Design the front panel that closes a mower's body between its side walls and frames two work lamps. Datum: the front face of a 4 mm steel cross bar, on the middle line; heights are above the ground.

The walls' inner faces are 630 mm apart. Their front edges follow a 131 mm radius, centred 104.5 behind the bar's face and 450 up. The lamps are 158 × 38 × 18 mm, with fins 47 mm high at the back, centred 175 each side and 452 up. Each has two M5 studs, 110 apart and 14 long, that reach through the bar, and a plug in the middle of its back.

Above, the shut hood comes down to 531 mm over the middle 260 mm, slopes from there to 503 at 200 mm each side of the middle line, and comes down to 494 from 288 mm outward. Branches and wet grass brush the panel, and it sits in the sun. 300 a year, without costly tooling.

Sun and knocks point to ASA, which keeps its colour and toughness outdoors. At 300 a year I vacuum-form it over a single raised tool, with a 2.5 mm wall.

The front is part of a cylinder of 131 mm radius, in line with the walls' edges, and the panel is 626 mm wide, so it drops between them with 2 mm each side. It needs that in the sun. ASA outgrows steel by about 0.08 mm per metre and degree: 40 degrees warmer, the panel gains 2 mm in width, and its outer stud holes, 230 mm from the middle, shift by 0.7 mm. With 0.5 mm each side it would jam between the walls, 1 mm too wide. The usual 5.5 mm holes would give the studs only 0.25 mm, so the holes are 7 mm, which gives them 1 mm.

Each lamp sits in a pocket whose floor, 176 × 54 mm, lies on the steel bar. The lamp's own studs clamp the floor there, so the panel needs no other screws. They take lock nuts, drawn up only lightly, so that the floor can slide under the lamp as the panel grows. The pocket widens to about 210 × 80 mm at its mouth. Those slanted walls free the part from its tool and let the light spread, and the lamp's face stays about 6 mm behind the panel's front.

The upper edge is stepped to stay 4 mm or so under the hood, and 8 in the middle: 523 mm high in the middle, 499 further out and 490 at the ends. The upper faces have 3 degrees of draft. Only the stud and plug holes are drilled.

The model, in FreeCAD:

```python
"""Nose. x points to the rear, with the steel bar's front face at x = -477.5; y runs across from the middle line, and z is the height above the ground."""

import FreeCAD as App
import Part
from FreeCAD import Vector
import math


def tan(degrees):
    return math.tan(math.radians(degrees))


CLEAR = {3: 3.4, 4: 4.5, 5: 5.5, 6: 6.6, 8: 9, 10: 11, 12: 13, 20: 20.5}
SIDE_Y = 315
NOSE = (-373, 450, 131)
PEAK = (49, 656, 0)
SILL_Z = 306
DRAFT = 3
NOSE_T, NOSE_RIM, NOSE_HALF = 2.5, -465, SIDE_Y - 2  # in the sun, the panel grows by 1 at each side
NOSE_BROW = ((340, 490), (290, 490), (280, 499), (185, 499), (130, 523))  # y, z
LAMP_Y = 175
LAMP_Z = 452
LAMP_STUDS = 110
POCKET_MOUTH, POCKET_FLOOR, POCKET_X, POCKET_DROP = (214, 80, 24), (176, 54, 12), -480, 3


def block(x, y, z):
    """A box between the given pairs of coordinates."""
    return Part.makeBox(abs(x[1] - x[0]), abs(y[1] - y[0]), abs(z[1] - z[0]), Vector(min(x), min(y), min(z)))


def rod(diameter, start, end):
    way = Vector(*end) - Vector(*start)
    return Part.makeCylinder(diameter / 2, way.Length, Vector(*start), way)


def both(sizes):
    return [sign * size for size in sizes for sign in (-1, 1)]


def outline(x, corners, drop=0):
    """A closed wire at x, moved inward by drop; the corners (y, z, radius) run from +y over +z to -y."""
    points = [Vector(x, y, z) for y, z, _ in corners]
    joints = []
    for i, (_, _, radius) in enumerate(corners):
        u = (points[i] - points[i - 1]).normalize()
        v = (points[(i + 1) % len(points)] - points[i]).normalize()
        turn = u.cross(v).x
        corner = points[i] + (v - u) * (drop / turn)
        if radius:
            radius -= drop if turn > 0 else -drop
            half = u.getAngle(v) / 2
            reach = radius * math.tan(half)
            middle = corner + (v - u).normalize() * (radius / math.cos(half) - radius)
            joints.append((corner - u * reach, middle, corner + v * reach))
        else:
            joints.append((corner,))
    edges = []
    for i, joint in enumerate(joints):
        if len(joint) == 3:
            edges.append(Part.Arc(*joint).toShape())
        edges.append(Part.LineSegment(joint[-1], joints[(i + 1) % len(joints)][0]).toShape())
    return Part.Wire(edges)


def nose_form(inset):
    """The nose as a solid, so far inside its outer face; it leaves its tool toward -x."""
    back, front = NOSE_RIM + 12, NOSE[0] - NOSE[2] - 3
    side = [(y, z, radius) for (y, z), radius in zip(NOSE_BROW, (0, 14, 14, 60, 60))]
    brow = side + [(-y, z, radius) for y, z, radius in side[::-1]]
    brow += [(-NOSE_BROW[0][0], SILL_Z, 0), (NOSE_BROW[0][0], SILL_Z, 0)]
    form = Part.makeLoft([outline(x, brow, (NOSE_RIM - x) * tan(DRAFT) + inset) for x in (back, front)], True, True)
    form = form.common(rod(2 * (NOSE[2] - inset), (NOSE[0], -SIDE_Y - 10, NOSE[1]), (NOSE[0], SIDE_Y + 10, NOSE[1])))
    for y in both([LAMP_Y]):
        wires = []
        for x, z, (width, height, corner), grow in ((front, LAMP_Z - POCKET_DROP, POCKET_MOUTH, 1.2 * inset), (POCKET_X + inset, LAMP_Z, POCKET_FLOOR, 0.6 * inset)):
            corners = [(y + a * width / 2, z + b * height / 2, corner) for a, b in ((1, 1), (-1, 1), (-1, -1), (1, -1))]
            wires.append(outline(x, corners, -grow))
        form = form.cut(Part.makeLoft(wires, True, True))
    drum = max([f for f in form.Faces if isinstance(f.Surface, Part.Cylinder)], key=lambda face: face.Area)
    edges = [e for e in drum.Edges if abs(e.CenterOfMass.y) < SIDE_Y + 5 and e.CenterOfMass.x < back - 1]
    return form.makeFillet(5 - inset, edges)


LAMP_HOLES = [(y + u, 12 if u == 0 else CLEAR[5] + 1.5) for y in both([LAMP_Y]) for u in (-LAMP_STUDS / 2, 0, LAMP_STUDS / 2)]  # wide enough for the panel to grow past the studs

nose = nose_form(0).cut(nose_form(NOSE_T))
nose = nose.common(block((-600, NOSE_RIM), both([NOSE_HALF]), (0, PEAK[1])))
for y, diameter in LAMP_HOLES:
    nose = nose.cut(rod(diameter, (POCKET_X - 1, y, LAMP_Z), (NOSE_RIM, y, LAMP_Z)))

result = nose
Part.show(result)
```
